- Supports the rear end of a small mains motor on the floor of a pump's case. The motor's front end is screwed to a crankcase.
- Datum: x from the middle, y back from the motor's rear face, z up from the floor.
- Motor: M4 threads in the rear face at x ±26.5, z 30.5. Its coil stands 8 mm out of that face, over x ±18 and z 12.5 to 40.5.
- Floor: two upright M4 studs at x ±26.5, y 11.
- Motor and studs may lie up to 1 mm off, in height and fore and aft.
- Room: 67 mm between two floor ribs, and back to y 22.
- Load: the motor weighs 1.145 kg; allow for all of it, 11 N, in any direction.
- Indoors at 5 to 40 °C, in air that may be damp.
- Quantity: 5,000 a year.

Two faces at right angles have to be joined, so a blank with a single bend does it: 2 mm galvanised steel DX51D, pierced and blanked in one stroke. The zinc protects it in damp air.

- **Fork:** the upright is open over 42 mm from 9.5 mm above the floor. That clears the coil by 3 mm at each side and below, and leaves two arms 11 mm wide.
- **Strength:** with the motor's whole weight pushing fore or aft, the arms' roots see 11.2 N × 21 mm / 14.7 mm³ = 16 MPa, which is low for this steel.
- **Slots:** all four are 4.5 × 6 mm. Those in the arms run upright and those in the foot run fore and aft, so an M4 thread can lie 1 mm off either way and the motor is not strained when it is tightened.
- **Bend:** inside radius 2 mm, one thickness. The foot's slots start 4 mm beyond it, so bending does not distort them.

CAD program (FreeCAD, mm):

```python
"""Motor bracket. y = 0 lies on the motor's rear face, z = 0 on the floor."""

import math

import FreeCAD as App
import Part
from FreeCAD import Vector

M4_CLEAR = 4.5
BRACKET, BRACKET_T, BRACKET_FORK = (64, 18, 37.5), 2, (42, 9.5)  # carries the motor's rear end on the floor; the fork clears the coil
BRACKET_X, BRACKET_Y, BRACKET_Z, BRACKET_SLOT = 26.5, 11, 30.5, 6  # its slots take up the case's and the motor's tolerances

width, long, high = BRACKET

# L section, its bend's two arcs share one centre
bend = 2 * BRACKET_T
outer_mid = bend - bend * math.sqrt(0.5)
inner_mid = bend - BRACKET_T * math.sqrt(0.5)
x = -width / 2
section = Part.Wire([
    Part.makePolygon([Vector(x, bend, 0), Vector(x, long, 0), Vector(x, long, BRACKET_T), Vector(x, bend, BRACKET_T)]).Edges[0],
    Part.makeLine(Vector(x, long, 0), Vector(x, long, BRACKET_T)),
    Part.makeLine(Vector(x, long, BRACKET_T), Vector(x, bend, BRACKET_T)),
    Part.Arc(Vector(x, bend, BRACKET_T), Vector(x, inner_mid, inner_mid), Vector(x, BRACKET_T, bend)).toShape(),
    Part.makeLine(Vector(x, BRACKET_T, bend), Vector(x, BRACKET_T, high)),
    Part.makeLine(Vector(x, BRACKET_T, high), Vector(x, 0, high)),
    Part.makeLine(Vector(x, 0, high), Vector(x, 0, bend)),
    Part.Arc(Vector(x, 0, bend), Vector(x, outer_mid, outer_mid), Vector(x, bend, 0)).toShape(),
])
bracket = Part.Face(section).extrude(Vector(width, 0, 0))

fork = Part.makeBox(BRACKET_FORK[0], BRACKET_T, high, Vector(-BRACKET_FORK[0] / 2, 0, BRACKET_FORK[1]))
fork = fork.makeFillet(BRACKET_T, [e for e in fork.Edges if abs(e.CenterOfMass.y - BRACKET_T / 2) < 0.01])

# slot along y, centred on the origin
r = M4_CLEAR / 2
s = BRACKET_SLOT / 2 - r
slot = Part.Face(Part.Wire([
    Part.makeLine(Vector(r, -s, 0), Vector(r, s, 0)),
    Part.Arc(Vector(r, s, 0), Vector(0, s + r, 0), Vector(-r, s, 0)).toShape(),
    Part.makeLine(Vector(-r, s, 0), Vector(-r, -s, 0)),
    Part.Arc(Vector(-r, -s, 0), Vector(0, -s - r, 0), Vector(r, -s, 0)).toShape(),
])).extrude(Vector(0, 0, BRACKET_T))
upright_slot = slot.rotated(Vector(0, 0, 0), Vector(1, 0, 0), 90)

cuts = [fork]
for x in (-BRACKET_X, BRACKET_X):
    cuts.append(upright_slot.translated(Vector(x, BRACKET_T, BRACKET_Z)))
    cuts.append(slot.translated(Vector(x, BRACKET_Y, 0)))
for tool in cuts:
    bracket = bracket.cut(tool)
bracket = bracket.removeSplitter()

# corners of the fork's top and of the foot's rear edge (named front below)
corners = []
for e in bracket.Edges:
    c = e.CenterOfMass
    top = abs(c.z - high) < 0.01 and abs(c.y - BRACKET_T / 2) < 0.01
    front = abs(c.y - long) < 0.01 and abs(c.z - BRACKET_T / 2) < 0.01
    if top or front:
        corners.append(e)
bracket = bracket.makeFillet(BRACKET_T, corners)

result = bracket
Part.show(result)
```
